- Half of a clamp that holds a drone's landing leg under its belly. Two identical halves close on the leg from above and below; there are four clamps on a craft, so 800 halves a year.
- Datum: the leg's axis, which is level here.
- Leg: aluminium tube, 14 x 1.5 mm, painted except at the clamp. It must have no holes, since it is highly stressed, and it must come out for replacement.
- Two M4 bolts pass vertically, 12 mm to each side of the axis.
- Above, the bolts' spacers end 10 mm over the axis; below, a flat plate lies 10 mm under it.
- Load: 220 N up from a hard landing at each of the leg's two feet, which stand 301 mm under its axis and 45 mm to one side. Two skids tie them to the feet of the other leg, which splays the opposite way. The leg must not turn or slide.
- Wet grass and mud.

The leg can't be drilled, so friction has to hold it, and the bolts must squeeze the tube before the halves meet. Each half is therefore 9.6 mm high instead of 10, and a gap of 0.8 mm stays between them. The groove has the leg's own radius of 7 mm, so it presses over a wide face and doesn't dent the 1.5 mm wall.

Blocks 20 mm long and 34 mm wide leave 3 mm of metal over the tube and 2.8 mm between the groove and each 4.3 mm bolt hole. The bolts cross the gap, so their pull goes through the leg and bends each half over it. Tighten them to 1 N m and no more: each then pulls with about 1 / (0.2 x 0.004) = 1250 N. With even pressure round the groove, the 20 x 3 mm section over the tube carries that pull and a moment of 1250 x 3.5 = 4375 N mm, which makes 21 + 146 = 167 MPa; 6061-T6 yields at 276. The usual 2 N m for M4 would make 333 MPa and bend the halves for good.

At 1 N m the halves press on the leg with 2500 N from each side. With a friction of 0.15 a clamp holds 2 x 2500 x 0.15 = 750 N against sliding, and 750 x 0.007 = 5.25 N m against turning. A hard landing turns the leg with 220 x 0.045 = 9.9 N m for each of its two clamps, so friction alone doesn't stop that. The skids do, with a pull of 9.9 / 0.301 = 33 N at each foot; the craft mustn't land without them.

I mill the profile on end from 6061-T6, so that groove, flat faces and 1 mm edge radii come from one contour. The holes are drilled in a jig, and the piece is anodised. As the halves are identical, the shop makes and stocks one part.

CAD program (CadQuery, mm):

```python
"""Leg block. The upper half of a clamp; the leg lies along x."""

import cadquery as cq

LEG_D = 14
LEG_BOLT_PITCH = 24
BLOCK_SIZE, BLOCK_R, BLOCK_GAP = (20, 34, 20), 1, 0.8  # a clamp of two like halves
CLEAR = {2: 2.4, 2.5: 2.9, 3: 3.4, 4: 4.3}  # clearance holes for screws

leg = cq.Workplane("YZ").circle(LEG_D / 2).extrude(BLOCK_SIZE[0], both=True)

block = (
    cq.Workplane("XY", origin=(0, 0, BLOCK_GAP / 2))
    .box(BLOCK_SIZE[0], BLOCK_SIZE[1], (BLOCK_SIZE[2] - BLOCK_GAP) / 2, centered=(True, True, False))
    .edges("|X")
    .fillet(BLOCK_R)
    .cut(leg)
    .faces(">Z")
    .workplane(origin=(0, 0, 0))
    .pushPoints([(0, side * LEG_BOLT_PITCH / 2) for side in (-1, 1)])
    .hole(CLEAR[4])
)

result = block
```
